Fuse holders stand side by side on a 35 mm rail, 17.8 mm apart. Each has a moulded case, open on one side, and this cover closes it over parts at 500 V DC, in air at 60 °C. x runs from the holder's middle, y up from the rail's middle, z from the rail's face.
- Case: flat edge at x = 5; 78 mm long up to z = 44, 45 long above, to z = 62, and from y = 8.7 on to z = 67. It has 1.8 mm peg holes, 2.75 deep, at (y, z) = (±37, 42).
- Rivets: 2 mm, heads 3.5 wide and 1.2 high, at (-19, 10), (31, 5), (-19, 45) and (19.4, 63.9).
- Wire slots: in the case's ends, open toward the cover, z = 11 to 21 below and 15 to 25 above. Close them to x = 3.5 against fingers.
- Fuse carrier: reaches x = 7 and turns about (-19, 45) with a radius of 39.8. Its front, from z = 62.2 up, is as wide as the holder. It opens downwards by 70° and then lands on the shoulder, just below y = -22.5. It turns on the case's post, which ends at x = 6; round the post's end it has a recess 5.6 wide, from x = 5.8 outwards. A ridge on the carrier, its tip at a radius of 40.7, snaps in at (19.5, 58.3) and holds it shut.
- Contacts: fuse clips at (-18.5, 19.5) and (13.5, 23.5), whose jaws reach x = 6.8 at rest and, at the upper clip, up to 7.3 with a fuse in, and terminal cages at y = ±30.5, 10 long, which reach x = 6.2.
- Rail catch: reaches x = 7, lies at z = -3.6 to -1.1 and slides 2.2 down. Its spring's lug, at y = -22 to -20, stands up to z = 2.4.
- 120,000 a year.

With 120,000 a year and live metal behind it, the cover is moulded in flame-retardant PA6, which insulates and is tough enough to be riveted.

It is a shallow tray, from the case's edge at x = 5 to 8.8. Two holders then have 0.2 mm between them. The inside is hollowed to x = 7.2, which gives the carrier 0.2 mm and leaves a wall of 1.6. For the upper clip that is too tight: a fuse spreads each jaw by 0.35 mm at 11 mm above the clip's foot, so by at least 0.53 at the tip, 16.5 mm up, and the tip meets the wall. Behind the tips the cover must be hollowed to x = 7.6, and the case likewise on its side, which still leaves 1.2. Round the carrier's path runs an arc of 40.2 mm radius, 0.4 outside it, so little gap is left toward the contacts.

Two tongues, 1.5 mm thick, fill the open sides of the wire slots. Two pegs of 1.74 mm place the cover before riveting. The rivet heads lie in recesses 1.3 mm deep, just below the surface, so they don't touch the next holder.

Every feature faces the case or the outside, square to the edge. A plain two-part mould without slides is therefore enough.

The part in CadQuery (millimetres):

```python
"""Holder cover."""

from math import radians, tan
import cadquery as cq

FINE_DRAFT = 0.6  # small mouldings and slender cores
NOSE = 45
DEVICE_L = 78
FOOT = 5
RECESS = 35.3
HOOK_SLOT = 1.1
HOOK_REACH = 2
SHOULDER = 44
SHELL_W, SHELL_ROOM, RIB, PLAY = 8.8, 7.2, 1.5, 0.2
CHEEK_H = 62
HOOD_H = 67
GRIP_Z = 73
GRIP_Y = 7.5
PIVOT_Y, PIVOT_Z, PIVOT_D, HUB_W, CARRIER_SWING = -19, 45, 4.2, 12, 70
GUIDE_R, PIP_ANGLE, PIP_BITE = 40.2, 19, 0.5
HEEL_R = NOSE / 2 + PIVOT_Y
CLIP_T = 0.8
TOE_L = 2.2
CLIP_Z = (19.5, 23.5)
JAW_Y = (18.5, 13.5)
TOE_Y = (12, 9.7)
TERMINAL_Y, ACCESS_D, SEAM_X = 30.5, 7, 5
ROOF_T, MOUTH_W, MOUTH_H = 3.5, 7, 10  # roof and mouths keep a finger from the live screws and cages
SEAM = cq.Plane((SEAM_X, 0, 0), (0, 1, 0), (1, 0, 0))
CAGE_W = 8.8
CAGE_H = 9
CAGE_L = 10
CAGE_T = 1.8
BULKHEAD_Y = TERMINAL_Y - CAGE_L / 2 - PLAY - RIB / 2
RIVETS, RIVET_GRIP = [(-19, 10), (31, 5), (PIVOT_Y, PIVOT_Z), (19.4, 63.9)], 15
PEGS, PEG_D = [(y, SHOULDER - 2) for y in (-37, 37)], 1.8
CATCH_T = 2.5
LUG_Y = -22
SPRING_SEAT = -35
SPRING_L = LUG_Y - SPRING_SEAT


def drafted(sketch, depth):
    """Solid from the seam outwards on a side view, with drafted walls and sharp corners"""
    base = sketch.reset().faces().val().outerWire()
    top = base.offset2D(-depth * tan(radians(FINE_DRAFT)), "intersection")[0]
    solid = cq.Solid.makeLoft([base, top.moved(cq.Location((0, 0, depth)))])
    return cq.Workplane(obj=solid.moved(SEAM.location))


def device_outline(length, height):
    """Side view of a rail device: DIN foot with its fixed hook, and a back cut away so that it can tilt on."""
    end, lip = length / 2, RECESS / 2
    return [(-end, -FOOT), (-lip, -FOOT), (-lip, 0), (lip, 0), (lip, -HOOK_SLOT), (lip - HOOK_REACH, -HOOK_SLOT - 0.4),
            (lip - HOOK_REACH, -FOOT), (lip + 2, -FOOT), (lip + 4, -2.5), (end, -0.5), (end, height), (-end, height), (-end, -FOOT)]


def shell_outside():
    end, swing = NOSE / 2, radians(CARRIER_SWING)
    dip = SHOULDER - PIVOT_Z + HEEL_R * tan(swing / 2)
    view = (
        cq.Sketch()
        .polygon([(-end, SHOULDER), (end, SHOULDER), (end, HOOD_H), (GRIP_Y + 1.2, HOOD_H), (GRIP_Y, CHEEK_H), (-end, CHEEK_H),
                  (-end, SHOULDER)])
        .vertices(">(1,1,0) or >(-1,1,0)")
        .fillet(3)
        .reset()
        .polygon(device_outline(DEVICE_L, SHOULDER))
        # sloping seat on which the open carrier lands
        .polygon([(-end, SHOULDER - dip), (-end, SHOULDER), (-end - dip * tan(swing), SHOULDER), (-end, SHOULDER - dip)], mode="s")
        .clean()
    )
    return drafted(view, SHELL_W - SEAM_X)


def fuse_room():
    """Side view. Its upper wall is an arc about the pivot: it guides the fuse and hoods the upper clip"""
    inner, gap, roof = BULKHEAD_Y - RIB / 2, NOSE / 2 + PLAY, SHOULDER - ROOF_T
    low, high = (z + 2.1 for z in CLIP_Z)
    pip = GUIDE_R + PIP_BITE + PLAY / 2
    room = (
        cq.Sketch()
        .push([cq.Location((PIVOT_Y, PIVOT_Z, 0), (0, 0, 1), 180)])
        .circle(GUIDE_R)
        .reset()
        .polygon([(-inner, low), (-8, low), (6.3, high), (inner, high), (inner, GRIP_Z), (-gap, GRIP_Z), (-gap, roof), (-inner, roof),
                  (-inner, low)], mode="i")
        .polygon([(14, HOOD_H - 5), (17, HOOD_H + 1), (14, HOOD_H + 1), (14, HOOD_H - 5)])  # lead-in for the fuse's end
        # notch for the ridge that holds the carrier shut; flanks of 25 degrees
        .push([cq.Location((PIVOT_Y, PIVOT_Z, 0), (0, 0, 1), PIP_ANGLE)])
        .polygon([(pip, 0), (pip - 1.5, 3.2), (pip - 1.5, -3.2), (pip, 0)])
    )
    for way, z, toe, reach in zip((-1, 1), CLIP_Z, TOE_Y, (inner, 2 * JAW_Y[1] - TOE_Y[1])):
        # a well for the clip's jaws; the slots go on from the case, where they hold the clip's toe and tail down
        for start, stop, height in ((toe, reach, 6), (toe - TOE_L - PLAY, inner, CLIP_T + 0.3)):
            room.push([(way * (start + stop) / 2, z - 0.1 + height / 2)]).rect(stop - start, height)
    return room.reset().clean()


inner, end, roof, slot = BULKHEAD_Y - RIB / 2, DEVICE_L / 2 - RIB, SHOULDER - ROOF_T, PLAY - HOOK_SLOT
(low, high), drop, chamber = (z - RIB for z in CLIP_Z), CAGE_H + 1, CAGE_L + 2 * PLAY
depth = SHELL_ROOM - SEAM_X

# hollows behind the fuse room, with the rivet bosses, and behind its arc
boss = cq.Solid.makeCone(2.8, 2.8 + depth * tan(radians(FINE_DRAFT)), depth)
bosses = cq.Workplane(SEAM).pushPoints(RIVETS[:2]).eachpoint(lambda loc: boss.moved(loc), True)
hollow = drafted(
    cq.Sketch().polygon([
        (-end, 4.4), (LUG_Y + 3.6, 4.4), (LUG_Y + 3.6, RIB), (19.5, RIB), (19.5, -1.2), (end, 1), (end, high - drop), (inner, high - drop),
        (inner, high), (6, high), (6, high + 1.8), (-8, low + 2), (-8, low), (-inner, low), (-inner, low - drop), (-end, low - drop),
        (-end, 4.4)]),
    depth,
).cut(bosses)
arc_hollow = drafted(
    cq.Sketch().polygon([(18.9, 26), (inner, 26), (inner, 39), (22.3, 39), (21.2, 33.5), (18.9, 26)]), depth
)

# channel of the rail catch, and its spring's pocket
channel_h, pocket_l = CATCH_T + 2 * PLAY, SPRING_L + 2.15
channel = (
    cq.Sketch()
    .push([(-DEVICE_L / 2 - 1 + 24 / 2, slot - channel_h / 2)])
    .rect(24, channel_h)
    .push([(SPRING_SEAT - 0.05 + pocket_l / 2, slot + 3.8 / 2)])
    .rect(pocket_l, 3.8)
    .reset()
    .clean()
)

shell = (
    shell_outside()
    .cut(hollow)
    .cut(arc_hollow)
    .cut(drafted(fuse_room(), depth))
    .cut(drafted(channel, depth))
)

for way, z in zip((-1, 1), CLIP_Z):
    wall, mouth = DEVICE_L / 2 - TERMINAL_Y - chamber / 2, z + RIB - MOUTH_H / 2
    # the cage's torque bears on the end walls
    cage_room = (
        cq.Workplane(SEAM)
        .center(way * TERMINAL_Y, (roof + z - drop) / 2)
        .rect(chamber, roof - z + drop)
        .extrude((CAGE_W + 2 * CAGE_T + 1) / 2 - SEAM_X, taper=FINE_DRAFT)
    )
    # a tongue of the cover enters the mouth
    tongue = cq.Workplane("XY").box(SEAM_X - MOUTH_W / 2, wall - PLAY, MOUTH_H - PLAY).translate(
        ((SEAM_X + MOUTH_W / 2) / 2, way * (DEVICE_L - wall) / 2, mouth)
    )
    shell = shell.cut(cage_room).union(tongue)

# the cover's pegs
shell = shell.union(cq.Workplane(SEAM).pushPoints(PEGS).circle(PEG_D / 2 - 0.03).extrude(1 / 4 - 2.5))

shell = shell.cut(
    cq.Workplane("XY", origin=(0, 0, SHOULDER))
    .pushPoints([(0, -TERMINAL_Y), (0, TERMINAL_Y)])
    .circle(ACCESS_D / 2)
    .extrude(-(ROOF_T + 1))
)

# boss that meets the end of the case's post, on which the carrier turns
shell = shell.union(
    cq.Workplane("YZ", origin=(HUB_W / 2, PIVOT_Y, PIVOT_Z)).circle(PIVOT_D / 2 + 0.5).extrude(RIB)
)

rivet = cq.Solid.makeCone(1.25, 1.05, RIVET_GRIP)
shell = shell.cut(
    cq.Workplane("YZ", origin=(RIVET_GRIP / 2, 0, 0)).pushPoints(RIVETS).circle(1.9).extrude(SHELL_W - RIVET_GRIP / 2)
).cut(
    cq.Workplane("YZ", origin=(SHELL_W - RIVET_GRIP, 0, 0)).pushPoints(RIVETS).eachpoint(lambda loc: rivet.moved(loc), True)
)

result = shell
```
